- Closes the left side of a quadcopter's electronics bay, 300 a year. Grit flies up on landing, and the boards need air.
- Datum: x left of the centre line, y aft, z up from the base plate, in mm. Roof at z = 36.
- Pillars, 5 across, at (16, -69.5), (15.5, 38.5) and (15.5, 108.5).
- Flight boards reach x = 21, centred at y = -6.5. A 36 square transmitter is centred at y = 72, up to 15 high.
- Arms and their plate, 9 high, pass out between y = -61.5 and 32, with motor wires 2.5 thick on top.
- Two battery straps, 20 wide, pass under the roof near y = -14.
- An antenna carrier, 17 high, sits on the last pillar from y = 95.5 aft and must be kept down.
- A propeller circle, 254 across, is centred at (152, -94).

The wall has to bulge, step and dodge, which suits printing in nylon; on its side, the layers run along the wall.

It is 1.5 mm thick. At the flight boards it stands 21.8 mm from the centre line inside, and it draws in fore and aft. A shallow relief makes room for the transmitter.

Three sleeves, bored 5.4 mm, slide down the pillars. The guard is 35.8 mm high, so the roof shuts it in with 0.2 mm of play and no screws. The last sleeve starts at 17.2 mm and keeps the antenna carrier down.

The lower edge rises to 12 mm over the arms, which leaves 3 mm for the wires. The upper edge drops to leave 4.7 mm under the roof for the straps, over some 60 mm of length.

Two slots, 78 mm long, cool the boards. They run downward as they go in, which narrows the path for grit from below. Six vents serve the transmitter.

CAD program (build123d, mm):

```python
"""Left body guard."""

from math import cos, dist, radians
from build123d import *

ARM_T = 6
CLAMP_T = 3
POST_D, POST_H = 5, 36
PLAY = 0.2  # between a printed face and what it slips over
POSTS = [(16, -104.5), (16, -69.5), (15.5, 38.5), (15.5, 108.5)]
VIDEO_Y = 72
TAIL_Y = 112.3
GUARD_H, GUARD_WALL, GUARD_TOP_X = POST_H - PLAY, 1.5, 18.5
SLEEVE_R, SLEEVE_WEB, SLEEVE_BORE, LEAD_IN = 3.9, 6, POST_D + 2 * PLAY, 0.4
NOSE_X, BAY_X, PANEL_X = 20, 23.3, 19.3  # inside, the board bay is 43.6 wide
VIDEO_BOARD, VIDEO_H = 36, 16  # the rear panel is relieved inside for a video transmitter with the 30.5 pattern
WING_TIP, CREASE = (15.4, -90.5), (NOSE_X, -72.5)
BAY_PLAN = [(NOSE_X, -64.5), (BAY_X, -58), (BAY_X, 24), (18.3, 35)]
STEP_PLAN = [(18.8, 35), (21, 35, 1.2), (21, 38.6, 2), (18.8, 42)]  # the rear panel's thick front edge
SHOULDER_Z, GAP_Z = 27, 31.3
WIRE_SILL = ARM_T + CLAMP_T + 3  # the motor wires enter under it
WING_SIDE = [(-75, GUARD_H), (WING_TIP[1], 22, 2), (-86.5, 8.5, 2), (CREASE[1], 3), (BAY_PLAN[0][1], 0)]
ARM_NOTCH = [(-62, 0), (-62, WIRE_SILL), (33, WIRE_SILL), (33, 0)]
STRAP_GAP = [(20.5, GUARD_H), (16.5, GAP_Z, 1.5), (-44, GAP_Z, 3), (-54, GUARD_H)]
WING_PANEL, PANEL_DEPTH = [(1.2, 5.5), (12.8, 10.2, 1.5), (15.4, 21.2, 1.5), (3, 32), (1.2, 32)], 0.5  # measured from the crease
WING_BOSS = [(4.4, 10.4, 0.8), (10.6, 12.8, 0.8), (12.2, 20.4, 0.8), (4.4, 27.4, 0.8)]
SLOT_ROWS, SLOT_Y, SLOT_L, SLOT_H, SLOT_DIP = (15, 21.2), -16, 78, 2.6, 24
SLOT_WEBS, SLOT_WEB_PITCH, SLOT_WEB_W, SLOT_WEB_LEAN = 4, 16, 1.2, 35
FACET_ROWS, FACET_POCKET_H, FACET_RIM = (16.5, 23), 4.2, 1.1
RIB_R, RIB_PROUD, RIB_AHEAD = 2.5, 0.9, 2  # an upright rib just ahead of the last standoff
VENT_AT, VENT_STEP, VENT_L, VENT_H, VENT_PITCH = (57, 5.7), (2.7, 6.7), 13.5, 3.2, 16.5
VENT_ROWS, BLIND_ROWS, BLIND_H, GROOVE_DEPTH = 3, 2, 1.4, 0.6
GROOVE_H, GROOVE_PITCH, GROOVE_TOP = 1.8, 4.1, 31.6
FRONT_GROOVES, REAR_GROOVES = (42.5, 11, -1.4, 7), (103.5, -7.5, -2.4, 4)  # fixed end, length of the top one, change a row, count
SEAM, SEAM_W = [(45.3, 2.5), (56, 33.5)], 0.9  # a slanted groove parts the front grooves from the vents
FORK_H, FORK_FRONT, FORK_RAKE = 17, 95.5, 3.5


def outline(corners, plane=Plane.XY):
    with BuildSketch(plane) as sketch:
        with BuildLine():
            Polyline([c[:2] for c in corners], close=True)
        make_face()
        for radius in sorted({c[2] for c in corners if len(c) > 2}):
            spots = [c[:2] for c in corners if c[2:] == (radius,)]
            fillet(sketch.vertices().filter_by(lambda v: any(dist((v.X, v.Y), spot) < 0.001 for spot in spots)), radius)
    return sketch.sketch


def facet(start, end):
    """The upright face of a left-hand wall from one plan point to the next behind it, with its origin at the first."""
    along = (Vector(end) - Vector(start)).normalized()
    return Plane(start, x_dir=along, z_dir=(along.Y, -along.X, 0))


def guard_side(inset):
    """All that lies inside the left guard's outer face, or inside a face that is set in from it."""
    end_y, lean = POSTS[3][1], inset / 2
    (_, start), (_, front), (_, rear), (waist, end) = BAY_PLAN
    plan = [WING_TIP, CREASE, (NOSE_X, start + lean), (BAY_X, front + lean), (BAY_X, rear - lean), (waist, end - lean),
            (PANEL_X, STEP_PLAN[1][1] + SLEEVE_R), (PANEL_X, end_y)]
    with BuildPart() as part:
        extrude(outline([(x - inset, y) for x, y in plan] + [(0, end_y), (0, WING_TIP[1])]), GUARD_H, dir=(0, 0, 1))
        if not inset:
            extrude(outline(STEP_PLAN + [(POSTS[2][0], STEP_PLAN[-1][1]), (POSTS[2][0], end)]), GUARD_H, dir=(0, 0, 1))
        shoulder = [(BAY_X - inset, SHOULDER_Z - lean), (GUARD_TOP_X - inset, GUARD_H - lean), (GUARD_TOP_X - inset, POST_H), (BAY_X + 1, POST_H)]
        extrude(outline(shoulder, Plane.XZ), TAIL_Y, both=True, mode=Mode.SUBTRACT)
    return part.part


end_y, fork_y, fork_top = POSTS[3][1], FORK_FRONT - 2 * PLAY, FORK_H + PLAY
side = WING_SIDE + ARM_NOTCH + [(fork_y, 0), (fork_y + FORK_RAKE, fork_top), (end_y, fork_top), (end_y, GUARD_H)] + STRAP_GAP
bay, panel = Plane.YZ.offset(BAY_X), Plane.YZ.offset(PANEL_X)
with BuildPart() as room:
    add(guard_side(GUARD_WALL))
    with Locations((0, VIDEO_Y)):
        Box(VIDEO_BOARD + 2 * PLAY, VIDEO_BOARD + 2 * PLAY, VIDEO_H, align=(Align.CENTER, Align.CENTER, Align.MIN))
    with Locations(POSTS[1:]):  # a web joins each sleeve to the wall
        Box(2 * SLEEVE_R, SLEEVE_WEB, POST_H, align=(Align.MIN, Align.CENTER, Align.MIN), mode=Mode.SUBTRACT)
with BuildPart() as part:
    add(guard_side(0))
    with Locations((PANEL_X + RIB_PROUD - RIB_R, end_y - RIB_AHEAD)):
        Cylinder(RIB_R, GUARD_H, align=(Align.CENTER, Align.CENTER, Align.MIN))
    add(room.part, mode=Mode.SUBTRACT)
    extrude(outline(side, Plane.YZ), BAY_X + 1, dir=(1, 0, 0), mode=Mode.INTERSECT)
    # Sunk panel of the nose wing, round a raised field
    wing = facet(CREASE, 2 * Vector(CREASE) - Vector(WING_TIP))
    for corners, mode in ((WING_PANEL, Mode.SUBTRACT), (WING_BOSS, Mode.ADD)):
        extrude(outline([(-u, *rest) for u, *rest in corners], wing), PANEL_DEPTH, dir=-wing.z_dir, mode=mode)
    # Two long, narrow slots cool the board bay. They dip inward against dirt from below, and slanted webs bridge them behind the face
    with BuildSketch(bay), Locations([(SLOT_Y, z) for z in SLOT_ROWS]):
        RectangleRounded(SLOT_L, SLOT_H, 0.8)
    extrude(amount=GUARD_WALL / cos(radians(SLOT_DIP)), dir=Vector(-1, 0, 0).rotate(Axis.Y, -SLOT_DIP), mode=Mode.SUBTRACT)
    with BuildSketch(bay.offset(-GUARD_WALL)), Locations([(SLOT_Y, z) for z in SLOT_ROWS]), GridLocations(SLOT_WEB_PITCH, 0, SLOT_WEBS, 1):
        Rectangle(SLOT_WEB_W, 2.3 * SLOT_H, rotation=SLOT_WEB_LEAN)
    extrude(amount=GUARD_WALL - PANEL_DEPTH)
    # Pockets in the bay's two end faces
    for start, end in (BAY_PLAN[:2], BAY_PLAN[2:]):
        with BuildSketch(facet(start, end)), Locations([(dist(start, end) / 2, z) for z in FACET_ROWS]):
            RectangleRounded(dist(start, end) - 2 * FACET_RIM, FACET_POCKET_H, 0.8)
        extrude(amount=-PANEL_DEPTH, mode=Mode.SUBTRACT)
    # Vents of the video bay; the upper rows are blind and narrower
    for row in range(VENT_ROWS + BLIND_ROWS):
        height, depth = (VENT_H, GUARD_WALL) if row < VENT_ROWS else (BLIND_H, GROOVE_DEPTH)
        with BuildSketch(panel), Locations([Vector(VENT_AT) + Vector(VENT_STEP) * row + Vector(k * VENT_PITCH, 0) for k in range(2)]):
            RectangleRounded(VENT_L, height, height / 4)
        extrude(amount=-depth, mode=Mode.SUBTRACT)
    with BuildSketch(panel):
        for end, length, change, count in (FRONT_GROOVES, REAR_GROOVES):
            for row in range(count):
                with Locations((end + (length + row * change) / 2, GROOVE_TOP - row * GROOVE_PITCH)):
                    Rectangle(abs(length + row * change), GROOVE_H)
        SlotArc(Edge.make_line(*SEAM), SEAM_W)
    extrude(amount=-GROOVE_DEPTH, mode=Mode.SUBTRACT)
    # Sleeves that slip over three standoffs and are shut in by the plates; the last one keeps the antenna mount down
    for post, foot in zip(POSTS[1:], (0, 0, fork_top)):
        with Locations((*post, foot)):
            Cylinder(SLEEVE_R, GUARD_H - foot, align=(Align.CENTER, Align.CENTER, Align.MIN))
        with Locations(Location((*post, foot), (180, 0, 0))):
            CounterSinkHole(SLEEVE_BORE / 2, SLEEVE_BORE / 2 + LEAD_IN, counter_sink_angle=90)

result = part.part
```
